Please design the sealing end of a high-purity gas adapter: it presses a metal gasket against a port and leads the gas back to the body. All positions are from the face where it meets the body.

At 0 the body ends square, 8.7 mm outside, bored 5.4 for 1 mm and then tapering at 15° to a 4.6 mm passage. The two become one gas-tight core without a crevice.

At 19.0 is the tip of the sealing bead: on a 7.85 mm circle, 0.4 mm proud. The nickel gasket is 11.9 x 5.6 x 0.7 mm.

A captive nut goes on before the body is joined. It slides and turns on this piece through a 9.1 mm hole, and pulls it forward at 14.2. That hole has a 0.4 mm chamfer on its pulling side. The piece enters through the nut's thread, 12.76 mm at its smallest.

Pull: 1.7 kN from 350 bar, plus gasket squeeze. Yearly need: 3,000.

Two ends are given: a butt joint at 0 and a bead at 19.0. Between them I need a slim stem and a shoulder that the nut can pull.

The stem is 8.9 mm, which leaves 0.1 mm a side in the nut's hole, and eases to 8.7 at the tail. The tail's counterbore matches the body's, so the weld sees equal walls of 1.65 mm.

The flange is 12.65 mm, just under the nut's thread. Inside the edge chamfers it gives π/4 x (12.25² - 9.9²) = 41 mm² of contact, or about 41 MPa from the 1.7 kN. The gasket squeeze is the larger load. The usual 1/8 turn, 0.18 mm of thread, sinks this bead and the port's about 0.09 mm each into the nickel: a ring 0.8 mm wide, π x 7.85 x 0.8 = 20 mm², at roughly 500 MPa, or 10 kN. Together, 11.7 kN puts about 285 MPa on the flange. Annealed 316L yields from 170 MPa, so the bar must be cold drawn. A 0.4 mm radius at its root fits inside the nut's chamfer.

The bead is an arc of 1 mm radius. The passage flares at 45° to 5.6 mm, the gasket's bore.

I turn it from round 316L bar, cold drawn to a yield of at least 350 MPa, which welds well at low carbon. The weld softens only the tail, far from the flange. The bead is cut last, in one pass, and polished; gripping it would mark the seal. Electropolishing follows.

CAD program (build123d, mm):

```python
"""Gland."""

from math import radians, tan
from build123d import *

def run(large_d, small_d, angle):
    """Length of a cone between two diameters, at an angle to the axis."""
    return (large_d - small_d) / 2 / tan(radians(angle))


STEM_D = 8.9  # neck of a face seal 1/4 gland
BORE = 4.6  # gas passage
EDGE = 0.2
WELD_D = 8.7
TOE_LENGTH = 0.5
WELD_BORE, WELD_LAND, WELD_TAPER = 5.4, 1, 15  # thins the wall for one pass and keeps the root clear of the passage
WELD_BORE_DEPTH = WELD_LAND + run(WELD_BORE, BORE, WELD_TAPER)
GLAND_LENGTH, ROOT_R = 19, 0.4
FLANGE_D, FLANGE_LENGTH = 12.65, 2
HEAD_D, HEAD_LENGTH = 11.4, 4.8  # from the flange's back to the bead's tip
BEAD_D, BEAD_HEIGHT, BEAD_WIDTH = 7.85, 0.4, 1.6
FLARE_D, FLARE_ANGLE = 5.6, 45  # opens the passage to the gasket's bore
FLANGE_Z = GLAND_LENGTH - HEAD_LENGTH
FACE_Z = GLAND_LENGTH - BEAD_HEIGHT
ON_END = (Align.CENTER, Align.CENTER, Align.MIN)


def rim(piece, d, z):
    """The round edge of that diameter at that height."""
    return piece.edges().filter_by(GeomType.CIRCLE).filter_by(lambda e: abs(2 * e.radius - d) + abs(e.arc_center.Z - z) < 0.001)


def weld_bore():
    """The counterbore of a weld end, from the seam at z = 0."""
    with BuildPart() as room:
        with BuildSketch(Plane.XZ):
            Polygon((0, 0), (WELD_BORE / 2, 0), (WELD_BORE / 2, WELD_LAND), (BORE / 2, WELD_BORE_DEPTH), (0, WELD_BORE_DEPTH), align=None)
        revolve(axis=Axis.Z)
    return room.part


with BuildPart() as gland:
    Cone(WELD_D / 2, STEM_D / 2, TOE_LENGTH, align=ON_END)
    with Locations((0, 0, TOE_LENGTH)):
        Cylinder(STEM_D / 2, FLANGE_Z - TOE_LENGTH, align=ON_END)
    with Locations((0, 0, FLANGE_Z)):
        Cylinder(FLANGE_D / 2, FLANGE_LENGTH, align=ON_END)
        Cylinder(HEAD_D / 2, FACE_Z - FLANGE_Z, align=ON_END)
    with BuildSketch(Plane.XZ):  # sealing bead
        with BuildLine():
            arc = ThreePointArc(((BEAD_D - BEAD_WIDTH) / 2, FACE_Z), (BEAD_D / 2, GLAND_LENGTH), ((BEAD_D + BEAD_WIDTH) / 2, FACE_Z))
            Line(arc @ 1, arc @ 0)
        make_face()
    revolve(axis=Axis.Z)
    with Locations((0, 0, FACE_Z)):
        CounterSinkHole(BORE / 2, FLARE_D / 2, counter_sink_angle=2 * FLARE_ANGLE)
    add(weld_bore(), mode=Mode.SUBTRACT)
    chamfer(rim(gland, HEAD_D, FACE_Z), EDGE)
    chamfer(rim(gland, FLANGE_D, FLANGE_Z) + rim(gland, FLANGE_D, FLANGE_Z + FLANGE_LENGTH), EDGE)
    fillet(rim(gland, STEM_D, FLANGE_Z), ROOT_R)

result = gland.part
```
